The rear end of a servo motor holds an encoder and its wiring, and needs a removable cover that also carries the signal connector. Lengths run back from the cover's front edge; heights are from the shaft.

- It seats on an octagonal bracket, 171 mm across flats, over a sponge seal that must be squeezed from 1.5 to 1 mm. Every second corner of the bracket has a notch for a screw head, 18 mm wide and open outward, that reaches in to a radius of 76; the seal must pass inside it.
- Four M4 screws at radius 76.5, at 45° to the vertical.
- Inside: a flange of 132 mm reaches 4 mm in; wiring up to 108 mm across reaches 57 mm in, and its middle 80 mm reaches 61 mm in.
- Connector on top, centred at 33 mm: 38.1 mm square flange, four M3 screws on a 29.4 mm square, shell of 28.6 mm behind the flange, sealed by a rubber ring of 34 mm, 1.5 thick.
- Outside: within a 174 mm square, connector apart, and 108 mm long.
- IP55, inside air to 80 °C, 3,000 a year.

A hood with a connector seat and screw ears would need much machining in metal. Moulded in PBT with 30% glass it comes out finished, and it stands 80 °C.

The hood is 66 mm long with 3 mm walls and 3° of draft. Inside it is 137 mm across at the edge, 2.5 mm clear of the flange, and its end wall leaves 2 mm over the wiring. Four ribs stiffen that wall. The hood's corners are rounded, to 21 mm inside, which leaves the sponge 3.6 mm wide where it passes the bracket's notches.

A raised box, 42 mm wide, brings a flat seat to a height of 83. A slide in the mould forms this seat, its 29.3 mm hole and a ring recess 1.2 mm deep, so the connector's flange lands on solid plastic with the ring squeezed 0.3. The holes for the threaded inserts are blind, 4.5 deep in 6.4 mm of material, so no water gets in past a screw.

The four ears have 4.5 mm floors with 6 mm holes for metal bushes. These carry the screw force and set the sponge's squeeze.

The part in FreeCAD (millimetres):

```python
"""Cap."""

import math

import FreeCAD as App
import Part
from FreeCAD import Vector

MOULD_DRAFT = 1
GASKET_GAP = 1.2
CAP_GASKET_GAP = 1
BODY, BODY_R = 170, 3  # across flats; corner radius
FRONT_LEN, PLATE_T, STACK, REAR_LEN = 51, 5, 150, 80
STACK_Z = FRONT_LEN + PLATE_T
STACK_END_Z = STACK_Z + STACK
REAR_Z = STACK_END_Z + PLATE_T
BACK_Z = REAR_Z + REAR_LEN
CAP_Z = BACK_Z + CAP_GASKET_GAP
CAP_RIM, CAP_RIM_T, CAP_WALL = 168, 3.5, 3
CAP_BODY, CAP_BODY_R, CAP_LEN, CAP_DRAFT = 143, 24, 66, 3
EAR_H, EAR_WALL, EAR_FLOOR = 19, 2.5, 4.5
EAR = [(66, 27), (77, 30), (CAP_RIM / 2, 23)]  # radius and half width
CAP_SCREW_R, CAP_SCREW_A = 76.5, 45
LIMITER_D = 6
CAP_RIB_T, CAP_RIB_H, CAP_RIB_AT = 1.8, 5, 42
DORMER_W, DORMER_LEN, DORMER_Y, DORMER_T = 42, 55, 83, 4.4
FEEDBACK_Z = 325
FEEDBACK_HOLE, FEEDBACK_SEAT = 29.3, 35  # the panel hole of an MS3102 shell 20
INSERT_HOLE, INSERT_DEPTH, INSERT_RIB_X, INSERT_RIB_T = 4, 4.5, 10.5, 6.4  # blind, in two ribs under the dormer's roof
FEEDBACK = (38.1, 29.4, 31.8, 28.6)
X, Y, Z = Vector(1, 0, 0), Vector(0, 1, 0), Vector(0, 0, 1)


def polar(radius, degrees):
    return radius * math.cos(math.radians(degrees)), radius * math.sin(math.radians(degrees))


def around(radius, count, first=0):
    return [polar(radius, first + 360 * k / count) for k in range(count)]


def corners(spacing):
    return around(spacing / math.sqrt(2), 4, 45)


def both_sides(points):
    """An outline that is symmetric about x, from its upper half."""
    return [(x, -y) for x, y in points] + points[::-1]


def rectangle(x, y, width, height):
    """An outline from its low corner."""
    return [(x, y), (x + width, y), (x + width, y + height), (x, y + height)]


def drafted(points, z, height, taper=MOULD_DRAFT):
    """A prism on a convex, counterclockwise outline at z, narrowing towards its other end."""
    inset = abs(height) * math.tan(math.radians(taper))
    base = [Vector(x, y, z) for x, y in points]
    end = []
    for k, p in enumerate(base):
        a = (p - base[k - 1]).normalize()
        b = (base[(k + 1) % len(base)] - p).normalize()
        end.append(p + (b - a) * (inset / a.cross(b).z) + Z * height)
    outlines = [base, end]
    outlines += [[base[k - 1], base[k], end[k], end[k - 1]] for k in range(len(base))]
    faces = [Part.Face(Part.makePolygon(outline + outline[:1])) for outline in outlines]
    return Part.Solid(Part.Shell(faces))


def octagon(flats, height, taper, radius=BODY_R):
    """A drafted octagonal prism with round corners, standing on z = 0."""
    top_radius = radius - height * math.tan(math.radians(taper))
    centres = [Vector(x, y, 0) for x, y in around((flats / 2 - radius) / math.cos(math.radians(22.5)), 8, 22.5)]
    up = Z * height
    core = Part.Face(Part.makePolygon(centres + centres[:1])).extrude(up)
    border = []
    for k, p in enumerate(centres):
        x, y = polar(1, 45 * k)
        out = Vector(x, y, 0)
        section = Part.Face(Part.makePolygon([p, p + out * radius, p + out * top_radius + up, p + up, p]))
        border.append(section.revolve(p, Z, 45))  # corner
        border.append(section.extrude(centres[k - 1] - p))  # side
    return core.multiFuse(border).removeSplitter()


def four(shape, first=0):
    """Four copies of a shape around z."""
    return [shape.rotated(Vector(0, 0, 0), Z, first + 90 * k) for k in range(4)]


def drilled(d, depth, at, down):
    """A hole down from a point."""
    return Part.makeCylinder(d / 2, depth, at, down)


def cap_shell(inset):
    """The eight-sided hood with the dormer for the receptacle: its outside, or its inside at an inset of one wall."""
    height = CAP_LEN - inset
    hood = octagon(CAP_BODY - 2 * inset, height, CAP_DRAFT, CAP_BODY_R - inset)
    hood = hood.makeFillet(5 - inset, [e for e in hood.Edges if e.CenterOfMass.z > height - 0.01])
    top = DORMER_Y - DORMER_T if inset else DORMER_Y + 2
    width = DORMER_W - 2 * inset
    dormer = drafted(rectangle(-width / 2, top + 0.5 - 25, width, 25), 0, DORMER_LEN - inset)
    dormer = dormer.cut(Part.makeBox(BODY, 5, BODY, Vector(-BODY / 2, DORMER_Y, -BODY / 2)))
    return hood.fuse(dormer).removeSplitter()


def cap_room():
    rib = drafted(
        rectangle(CAP_RIB_AT - CAP_RIB_T / 2, -CAP_BODY / 2, CAP_RIB_T, CAP_BODY), CAP_LEN - CAP_WALL, -CAP_RIB_H
    )
    insert_rib = drafted(
        rectangle(INSERT_RIB_X, DORMER_Y - INSERT_RIB_T, DORMER_W / 2, INSERT_RIB_T),
        DORMER_LEN - CAP_WALL,
        CAP_WALL - DORMER_LEN,
        MOULD_DRAFT / 2,
    )
    ribs = four(rib) + [insert_rib, insert_rib.mirror(Vector(0, 0, 0), X)]
    return cap_shell(CAP_WALL).cut(ribs)


pocket = [(CAP_BODY / 2 + 0.6, EAR[0][1] - 1.5), (EAR[1][0] - 0.7, EAR[1][1] - 3), (EAR[2][0] - EAR_WALL, EAR[2][1] - 1.2)]
part = octagon(CAP_RIM, CAP_RIM_T, MOULD_DRAFT)
ears = four(drafted(both_sides(EAR), 0, EAR_H), CAP_SCREW_A)
part = part.multiFuse(ears + [cap_shell(0)]).removeSplitter()
part = part.cut(cap_room())
part = part.cut(four(drafted(both_sides(pocket), EAR_H, EAR_FLOOR - EAR_H), CAP_SCREW_A))

holes = [drilled(LIMITER_D, EAR_FLOOR, Vector(x, y, EAR_FLOOR), -Z) for x, y in around(CAP_SCREW_R, 4, CAP_SCREW_A)]
part = part.cut(holes)

feedback = Vector(0, DORMER_Y, FEEDBACK_Z - CAP_Z)
depth = INSERT_RIB_T + 1
part = part.cut(Part.makeCone(FEEDBACK_HOLE / 2, FEEDBACK_HOLE / 2 + 0.2, depth, feedback - Y * depth, Y))
part = part.cut(drilled(FEEDBACK_SEAT, GASKET_GAP, feedback, -Y))
part = part.cut([drilled(INSERT_HOLE, INSERT_DEPTH, feedback + Vector(x, 0, z), -Y) for x, z in corners(FEEDBACK[1])])

result = part.removeSplitter()
Part.show(result)
```
